This part carries a grease pump and its side-mounted valve block on a trailer or excavator. Heights are from a level 26 mm below the lower machine bolts, and widths from the centreline.

- Machine face: M12 bolts at ±99.5 mm, heights 26 and 326; their spacing varies by 8 mm.
- Front mounting plane: 98 mm ahead of the machine face.
- Pump: hangs on a steel bar, 190 x 40 x 5, welded to the front plane at height 165. Its M8 bolts are at ±81, with nuts behind the bar. A third M8 bolt is at the centre, height 70.
- Tank support: M8 bolts at ±38, height 379.
- Valve block: M8 bolts through the right side face, seen from the front, 76 mm from the centreline, 58 mm behind the front plane, heights 78 and 272.
- Load: 30 kg, at most 134 mm ahead of the front plane, over rough ground.
- Outdoors, washed. 2,000 a year.

The load hangs well ahead of the machine, so I fold one plate into a channel with ears turned outward. It is 5 mm S235, laser-cut and bent to a 6 mm inside radius, then powder coated after the bar is welded on.

Each g puts 294 N at 232 mm from the machine face. Over 300 mm of bolt spacing that pulls 114 N on each upper ear. The bolt sits 23.5 mm from the side wall and the ear is 75 mm tall, so it bends to about 9 MPa a g. That leaves plenty for jolts.

The slots are 13 mm wide, 27 long above and 18 below, so an M12 bolt can shift 7.5 and 3 mm either way.

The pump's nuts at ±81 would hit the side walls, which stand at 71 to 76. A window 50 mm high through each front corner clears them. Between the side walls a tongue 130 mm wide rises to 393 mm for the tank support's bolts.

The part in CadQuery (millimetres):

```python
"""Bracket. The back plate's face is the front mounting plane, y = 0. Seen from the front, +x is on the left."""

import cadquery as cq

PLATE, BEND_R = 5, 6
BACK_HALF, BACK_BOTTOM, BACK_TOP, SIDE_TOP = 65, 50, 393, 292
EAR_Y, EAR_TIP, EAR_TOP, EAR_H, NOTCH_Y = -98, 116, 350, 75, -82
SIDE_IN, SIDE_OUT = BACK_HALF + BEND_R, BACK_HALF + BEND_R + PLATE
EAR_HOLE_X, EAR_HOLE_D, EAR_SLOTS = 99.5, 13, ((326, 27), (26, 18))  # for M12 bolts: height, length
MOUNT_Z = 165
MOUNT_LOW = 70
WINDOW_H = 50
WINDOW_Y = -33
LOW_BOLT = (0, MOUNT_LOW)
SUPPORT_BOLTS = [(-38, 379), (38, 379)]
WING_BOLTS = [(-58, 272), (-58, 78)]


def bracket_side():
    """A side's outline in y and z, from the back plate's lower edge round to its upper."""
    return [(0, BACK_BOTTOM), (-15, BACK_BOTTOM), (NOTCH_Y, 0), (EAR_Y, 0), (EAR_Y, EAR_H), (NOTCH_Y, EAR_H), (NOTCH_Y, EAR_TOP - EAR_H),
            (EAR_Y, EAR_TOP - EAR_H), (EAR_Y, EAR_TOP), (NOTCH_Y, EAR_TOP), (-15, SIDE_TOP), (0, SIDE_TOP)]


outer, ear_in = BEND_R + PLATE, EAR_Y + PLATE

# Half of the bent sheet, at +x
bracket = (
    cq.Workplane("XY")
    .lineTo(0, -PLATE)
    .lineTo(BACK_HALF, -PLATE)
    .tangentArcPoint((SIDE_IN, -outer), relative=False)
    .lineTo(SIDE_IN, EAR_Y + outer)
    .tangentArcPoint((SIDE_IN + outer, EAR_Y), relative=False)
    .lineTo(EAR_TIP, EAR_Y)
    .lineTo(EAR_TIP, ear_in)
    .lineTo(SIDE_IN + outer, ear_in)
    .tangentArcPoint((SIDE_OUT, EAR_Y + outer), relative=False)
    .lineTo(SIDE_OUT, -outer)
    .tangentArcPoint((BACK_HALF, 0), relative=False)
    .close()
    .extrude(EAR_TOP)
)

# Trim to the side and front outlines
side = (
    cq.Workplane("YZ")
    .polyline(bracket_side())
    .close()
    .extrude(EAR_TIP)
    .edges(cq.selectors.BoxSelector((1, NOTCH_Y - 1, EAR_H - 1), (EAR_TIP - 1, NOTCH_Y + 1, EAR_TOP - EAR_H + 1)))
    .fillet(3)
)
front = (
    cq.Workplane("XZ")
    .polyline([(0, 0), (EAR_TIP, 0), (EAR_TIP, EAR_H), (SIDE_OUT + 1, EAR_H),
               (SIDE_OUT + 1, EAR_TOP - EAR_H), (EAR_TIP, EAR_TOP - EAR_H), (EAR_TIP, EAR_TOP), (0, EAR_TOP)])
    .close()
    .extrude(-EAR_Y)
    .edges("|Y and >X")
    .fillet(5)
)
bracket = bracket.intersect(side).intersect(front)

# Upper back plate
upper = (
    cq.Workplane("XZ", origin=(0, 0, SIDE_TOP))
    .rect(BACK_HALF, BACK_TOP - SIDE_TOP, centered=False)
    .extrude(PLATE)
    .edges("|Y and >X and >Z")
    .fillet(10)
)
bracket = bracket.union(upper)

# Window through the bend
window = (
    cq.Workplane("XY", origin=(BACK_HALF - PLATE, WINDOW_Y, MOUNT_Z - WINDOW_H / 2))
    .box(EAR_TIP - BACK_HALF + PLATE, -WINDOW_Y, WINDOW_H, centered=False)
)
bracket = bracket.cut(window)

# Ear slots
for z, length in EAR_SLOTS:
    slot = (
        cq.Workplane("XZ", origin=(EAR_HOLE_X, ear_in, z))
        .slot2D(length, EAR_HOLE_D, 90)
        .extrude(PLATE)
    )
    bracket = bracket.cut(slot)

bracket = bracket.mirror("YZ", union=True)

# Bolt holes in the back plate, and for the valve block in the side wall at -x
back_holes = cq.Workplane("XZ").pushPoints([LOW_BOLT, *SUPPORT_BOLTS]).circle(9 / 2).extrude(PLATE)
wing_holes = cq.Workplane("YZ", origin=(-SIDE_OUT, 0, 0)).pushPoints(WING_BOLTS).circle(9 / 2).extrude(PLATE)

result = bracket.cut(back_holes).cut(wing_holes)
```
